Disc brake rotor, two to a bicycle, 40,000 a year. The bicycle weighs 126 kg with its rider and runs on 584 mm tyres.

It bolts flat against a hub boss 53 mm across, with six M5 screws on a 44 mm circle; the middle must be open to at least 30 mm. The cable calipers are bought for rotors of 160 mm diameter and 1.8 mm thickness. Their pads run on the outer 15 mm and stand only 0.3 mm off each face, so flatness counts.

Assume a stop at 0.6 g on one wheel, which is 217 Nm at the rotor. It has to work in rain, slush and wet sand, and must not rust on to the pads over a winter.

The surface can't be coated, because the pads would strip it, so the steel itself must resist rust and wear. Stainless 420 does both once hardened, here to 40 HRC.

The rotor is pierced and blanked from strip. It is hardened next, tempered while clamped flat between plates, and then ground on both faces to 1.8 mm. Hardening warps a thin disc, and the pads leave only 0.3 mm. The clamped tempering takes the warp out; grinding alone can't, because the magnetic chuck pulls the disc flat and it springs back afterwards. Grinding comes last to clean the faces and set the thickness.

The outer band is a closed ring from about 63 mm radius to the edge, so the pads always have metal under them. Twenty-four slanted slots, 3.5 mm wide, let water and grit escape from under the pads. The rim is waved twelve times. The crests stand at 80 mm radius, so the rotor is 160 mm across, as the calipers need. Before rounding, their corners lie 0.35 and 0.2 mm outside that radius; at 1 and 0.5 mm the crests would reach 80.54 mm, and the rotor would be 1.1 mm too wide.

Six swept arms join the band to the centre and keep the weight down. The centre has a 33 mm bore and six 5.3 mm holes. At 22 mm radius, 217 Nm makes about 1.6 kN for each screw.

CAD program (FreeCAD, mm):

```python
"""Rotor."""

import FreeCAD as App
import Part
from FreeCAD import Vector
from math import cos, radians, sin, tan

ROTOR_D = 160
ROTOR_T = 1.8
ROTOR_PCD = 44
ROTOR_BORE = 33
ROTOR_WAVES = 12

Z = Vector(0, 0, 1)


def polar(radius, angle, *edge):
    return (radius * cos(radians(angle)), radius * sin(radians(angle)), *edge)


def outline(corners):
    """A face through corners (x, y, radius)."""
    points = [Vector(x, y, 0) for x, y, radius in corners]
    arcs = []
    for k, (x, y, radius) in enumerate(corners):
        corner = points[k]
        back = (points[k - 1] - corner).normalize()
        ahead = (points[(k + 1) % len(points)] - corner).normalize()
        half = back.getAngle(ahead) / 2
        inward = (back + ahead).normalize()
        length = radius / tan(half)
        middle = corner + inward * (radius / sin(half) - radius)
        arcs.append((corner + back * length, middle, corner + ahead * length))
    edges = []
    for k, arc in enumerate(arcs):
        edges.append(Part.LineSegment(arcs[k - 1][2], arc[0]).toShape())
        edges.append(Part.Arc(*arc).toShape())
    return Part.Face(Part.Wire(edges))


def slot2d(length, width):
    """A face of a round-ended slot along x, centred on the origin."""
    x, y = (length - width) / 2, width / 2
    return Part.Face(Part.Wire([
        Part.LineSegment(Vector(-x, -y, 0), Vector(x, -y, 0)).toShape(),
        Part.Arc(Vector(x, -y, 0), Vector(x + y, 0, 0), Vector(x, y, 0)).toShape(),
        Part.LineSegment(Vector(x, y, 0), Vector(-x, y, 0)).toShape(),
        Part.Arc(Vector(-x, y, 0), Vector(-x - y, 0, 0), Vector(-x, -y, 0)).toShape(),
    ]))


ROTOR_HOLES = [polar(ROTOR_PCD / 2, 60 * k) for k in range(6)]


def rotor():
    r, step = ROTOR_D / 2, 360 / ROTOR_WAVES
    waves = [p for k in range(ROTOR_WAVES) for p in (polar(r + 0.35, k * step, 12), polar(r + 0.2, (k + 0.5) * step, 12), polar(r - 3.5, (k + 0.78) * step, 8))]  # rounded, the crests come to ROTOR_D
    windows = [[polar(30, a + 2, 2.5), polar(48, a + 30, 40), polar(63, a + 44, 2), polar(65, a + 68, 50), polar(63, a + 94, 2), polar(46, a + 77, 40), polar(30, a + 48, 2.5)] for a in range(0, 360, 60)]
    body = outline(waves).extrude(Z * ROTOR_T)
    cuts = [outline(window).extrude(Z * ROTOR_T) for window in windows]
    slot = slot2d(16, 3.5).extrude(Z * ROTOR_T)
    slot.rotate(Vector(0, 0, 0), Z, 65)
    slot.translate(Vector(r - 9, 0, 0))
    for k in range(2 * ROTOR_WAVES):
        turned = slot.copy()
        turned.rotate(Vector(0, 0, 0), Z, k * step / 2)
        cuts.append(turned)
    cuts.append(Part.makeCylinder(ROTOR_BORE / 2, ROTOR_T))
    cuts += [Part.makeCylinder(5.3 / 2, ROTOR_T, Vector(x, y, 0)) for x, y in ROTOR_HOLES]
    return body.cut(cuts)


result = rotor()
Part.show(result)
```
